The battery of a delivery robot slides in level from one end and must stop at the right depth. Design what it slides on. Datum: centre of the pack's footprint, y toward the open end.
- Pack: 140 wide, 244.4 long, 122.4 mm high, 5.4 kg, lower edges rounded by 3 mm.
- Below: a flat steel plate with M5 threads at (±85, ±18).
- Above: a hold-down strap shares those four screws; its feet reach from x 72 to 94 on each side.
- Open end: a removable gate closes it at y 124.
- Closed end: an electronics case stands at y −133.
- In hard braking while reversing, the pack pushes toward the closed end with 30 N.
- Dry indoor use; 3,000 a year.

A floor and one end stop are all the pack needs, since strap and gate hold the other sides. That is a single strip of 2 mm mild steel with one bend, laser cut, folded and zinc plated, with no tool of its own.

The floor is 188 mm wide, so the strap's feet rest fully on it, and four 5.5 mm holes let the same M5 screws clamp both. It ends flush with the pack, 2 mm short of the gate.

The lip at the closed end stands 40 mm high with its inner face at y −122.2, where the pack stops. The bend's inside radius of 2 mm clears the pack's 3 mm edge. If the whole 30 N acted at the lip's top, the bend would see 30 × 39 = 1,170 N mm on 125 mm³, or 9 MPa.

The part in build123d (millimetres):

```python
"""Battery tray."""

from build123d import *

THIN = 2
BATTERY = (140, 244.4, 122.4)
STRAP_W = 60
STRAP_SCREW_X = 85
STRAP_PLAY = 1


def hat(left, right, foot, low, high):
    return [(left - foot, low), (left, low), (left, high), (right, high), (right, low), (right + foot, low)]


STRAP_PATH = hat(-BATTERY[0] / 2 - THIN, BATTERY[0] / 2 + THIN, 22, THIN / 2, BATTERY[2] + STRAP_PLAY + THIN / 2)
TRAY_END = BATTERY[1] / 2 + THIN / 2
TRAY_PATH, TRAY_W = [(-TRAY_END, 40), (-TRAY_END, THIN / 2), (BATTERY[1] / 2, THIN / 2)], 2 * STRAP_PATH[-1][0]
SIDES = (-1, 1)


def grid(dx, dy, at=(0, 0)):
    return [(at[0] + i * dx / 2, at[1] + j * dy / 2) for i in SIDES for j in SIDES]


def folded(plane, path, thickness, width):
    """A strip of sheet bent along the middle line path, to an inside radius of one thickness."""
    with BuildPart() as strip:
        with BuildSketch(plane):
            with BuildLine():
                FilletPolyline(*path, radius=1.5 * thickness)
            trace(line_width=thickness)
        extrude(amount=width / 2, both=True)
    return strip.part


STRAP_SCREWS = grid(2 * STRAP_SCREW_X, STRAP_W - 24)
plane = Plane.YZ
path = TRAY_PATH
thickness = THIN
width = TRAY_W
holes = [(5.5, (0, 0, 1), [(x, y, 0) for x, y in STRAP_SCREWS])]

with BuildPart() as strip:
    add(folded(plane, path, thickness, width))
    for d, way, places in holes:
        with Locations(*[Plane(at, z_dir=way) for at in places]):
            Hole(d / 2, thickness + 1)

result = strip.part
```
